- Holds an underwater thruster's motor dry and cool at 50 m (0.5 MPa).
- Datum: the joint with the pod body, 110 mm across; distances run aft.
- The body's spigot is 99.4 mm across for 8.7 mm, then 97.9 mm from 9.5 to 20 mm, with an O-ring at 14.7 mm. Four M3 radial threads lie at 6 mm, at 45° to the axes; an anode of 12 mm takes another at 6.5 mm, at 180°.
- Stator: 85 × 23 mm, rear face at 45.5 mm; windings reach 5.5 mm further, 80.6 mm across.
- Shaft bearing: 26 × 8 mm, rear face at 61 mm; it takes 130 N aft. Behind it run two lip seals of the pressure type (10 bar), 22 × 7 mm each, on a 12 mm shaft.
- The tail fairing meets it at 58 mm, 91 mm across. Inside, the fairing is bored 60.4 mm as far as 72 mm, and 30 mm from there to 80 mm. Its three M4 screws sit on a 23 mm radius at 0°, 120° and 240°, on a face at 72 mm.
- About 120 W of heat; sea water. 24 a year.

Heat, pressure and bearing alignment all favour one turned piece of aluminium. It is 6061-T6, hard anodised, with the water on its outside as coolant.

The stator is bonded into an 85.05 mm bore against a shoulder, so its heat goes straight into the wall. Outside, a long curve runs from 110 to 91 mm to keep the flow attached. Chamfers and countersinks aside, the wall is at least 3.5 mm, and hoop stress is about 0.5 × 53 / 3.8 = 7 MPa.

The mouth is 99.5 mm as far as the screw holes reach and narrows to 98 mm only at the O-ring, which therefore never rubs over a hole.

At the rear a 60 mm boss gives depth for the bearing seat and for three M4 threads, 9.1 mm deep. A shoulder behind the bearing takes the astern thrust. A smaller boss, 29 mm across, lengthens the 22 mm bore that holds both seals. The anode's flat is left bare for contact.

CAD program (FreeCAD, mm):

```python
"""Motor housing. z runs forward, and the joint with the pod body lies at z = -22."""

import math
import FreeCAD as App
import Part
from FreeCAD import Vector

PITCH = {2.5: 0.45, 3: 0.5, 4: 0.7, 5: 0.8, 8: 1.25, 10: 1.5, 12: 1.5, 16: 1.5}
CLEAR = {3: 3.4, 4: 4.5, 5: 5.5}
SUNK_HEAD = 2.24  # ISO 10642 head, in thread diameters
THREAD_L = {"cover": 4.8, "frame": 6.8, "controller": 7.3, "cap": 8.8, "saddle": 14.2, "bracket": 9.2, "radial": 8.7, "tray": 7.3, "plate": 10.1, "elbow": 6, "plug": 8, "button": 13,
            "mount": 8.1, "wing": 10.2, "adapter": 5.7, "arm": 7.1, "gland": 13, "runner": 9.2, "pod": 7, "cone": 9.1, "propeller": 9.2}  # depth of the tapped holes, by what goes into them


def polar(radius, angle):
    return radius * math.cos(math.radians(angle)), radius * math.sin(math.radians(angle))


def circle_of(radius, angles):
    return [polar(radius, angle) for angle in angles]


POD_D = 110
BODY_HALF = 22
MOTOR_END_D = 91
MOTOR_END_Z = -80
STATOR_D = 85
STATOR_Z = -67.5
STATOR_SEAT_Z = -51
SHAFT_BEARING, SHAFT_SEAL = (10, 26, 8), (12, 22, 7)  # bearing 6000; DIN 3760 seal, two in tandem with grease between them
REAR_BEARING_Z = -83
SPIGOT_D = 98
SPIGOT_END = -42
POD_MOUTH_D, POD_MOUTH_Z = 99.5, -31.5  # wider than the O-ring, as far as the screw holes reach
POD_SCREW_Z, POD_SCREW_R, POD_SCREW_ANGLES = -28, 54.4, (45, 135, 225, 315)
POD_ANODE_R = 53.5
POD_ANODE_Z = -28.5
BOSS_D = 60
BOSS_END = -94
CONE_SCREWS = circle_of(23, (0, 120, 240))
SEAL_BOSS_D, SEAL_BOSS_END = 29, BOSS_END - SHAFT_SEAL[2]
MOTOR_OUT = [(SEAL_BOSS_D - 1, SEAL_BOSS_END), (SEAL_BOSS_D, SEAL_BOSS_END + 0.5), (SEAL_BOSS_D, BOSS_END), (BOSS_D - 1, BOSS_END), (BOSS_D, BOSS_END + 0.5), (BOSS_D, MOTOR_END_Z),
             (MOTOR_END_D, MOTOR_END_Z), (POD_D, -BODY_HALF, -400)]
MOTOR_IN = [(POD_MOUTH_D + 0.6, -BODY_HALF), (POD_MOUTH_D, -BODY_HALF - 0.5), (POD_MOUTH_D, POD_MOUTH_Z), (SPIGOT_D, POD_MOUTH_Z - 2), (SPIGOT_D, SPIGOT_END - 0.5),
            (SPIGOT_D - 3, STATOR_SEAT_Z), (STATOR_D + 1, STATOR_SEAT_Z), (STATOR_D + 0.05, STATOR_SEAT_Z - 1),
            (STATOR_D + 0.05, STATOR_Z), (STATOR_D - 2.4, STATOR_Z), (STATOR_D - 2.4, -74.5), (SHAFT_BEARING[1] + 1, -74.5), (SHAFT_BEARING[1], -75),
            (SHAFT_BEARING[1], REAR_BEARING_Z), (19, REAR_BEARING_Z)]
SHAFT_SEAL_Z = SEAL_BOSS_END + 2 * SHAFT_SEAL[2] + 0.5
MOTOR_SEAL_SEAT = [(SHAFT_SEAL[1] + 0.4, SEAL_BOSS_END), (SHAFT_SEAL[1], SEAL_BOSS_END + 0.5), (SHAFT_SEAL[1], SHAFT_SEAL_Z), (19, SHAFT_SEAL_Z)]


def section(*profile):
    """Half section of a turned piece."""
    edges = []
    for a, b in zip(profile, [*profile[1:], profile[0][:2]]):
        start, end = Vector(a[0] / 2, 0, a[1]), Vector(b[0] / 2, 0, b[1])
        if len(b) == 3:
            # a negative radius bulges to the right of the way from start to end
            chord = end - start
            sagitta = abs(b[2]) - math.sqrt(b[2] ** 2 - (chord.Length / 2) ** 2)
            left = Vector(-chord.z, 0, chord.x).normalize()
            middle = (start + end) * 0.5 + left * math.copysign(sagitta, b[2])
            edges.append(Part.Arc(start, middle, end).toShape())
        else:
            edges.append(Part.LineSegment(start, end).toShape())
    return Part.Face(Part.Wire(edges))


def drilled(d, depth, place, out):
    return Part.makeCylinder(d / 2, depth, place, -out)


def tapped(size, depth, place, out):
    """A blind thread; the core hole runs two pitches further."""
    return [drilled(size, depth, place, out),
            drilled(size - PITCH[size], depth + 2 * PITCH[size], place, out)]


def countersunk(size, depth, place, out):
    head = SUNK_HEAD * size
    return [drilled(CLEAR[size], depth, place, out),
            Part.makeCone(head / 2, 0, head / 2, place, -out),
            Part.makeCylinder(head / 2, 1, place, out)]


def radial(radius, z, angles):
    """Places on a cylinder, each with its outward direction."""
    return [(Vector(*polar(radius, a), z), Vector(*polar(1, a), 0)) for a in angles]


def underneath(points, z):
    return [(Vector(x, y, z), Vector(0, 0, -1)) for x, y in points]


POD_ANODE_SEAT = radial(POD_ANODE_R, POD_ANODE_Z, [180])[0]

housing = section(*MOTOR_OUT, *MOTOR_IN, *MOTOR_SEAL_SEAT[::-1]).revolve(Vector(0, 0, 0), Vector(0, 0, 1), 360)

cuts = []
for place, out in radial(POD_SCREW_R, POD_SCREW_Z, POD_SCREW_ANGLES):
    cuts += countersunk(3, 7, place, out)
for place, out in underneath(CONE_SCREWS, BOSS_END):
    cuts += tapped(4, THREAD_L["cone"], place, out)
# left bare: grease in the bearings on which the thruster tilts parts this housing from the vehicle's other anodes, so it has its own
cuts.append(Part.makeBox(5, POD_D / 2, POD_D / 2, Vector(-POD_ANODE_R - 5, -POD_D / 4, POD_ANODE_Z - POD_D / 4)))
cuts.append(drilled(CLEAR[3], 6, *POD_ANODE_SEAT))

for tool in cuts:
    housing = housing.cut(tool)

result = housing.removeSplitter()
Part.show(result)
```
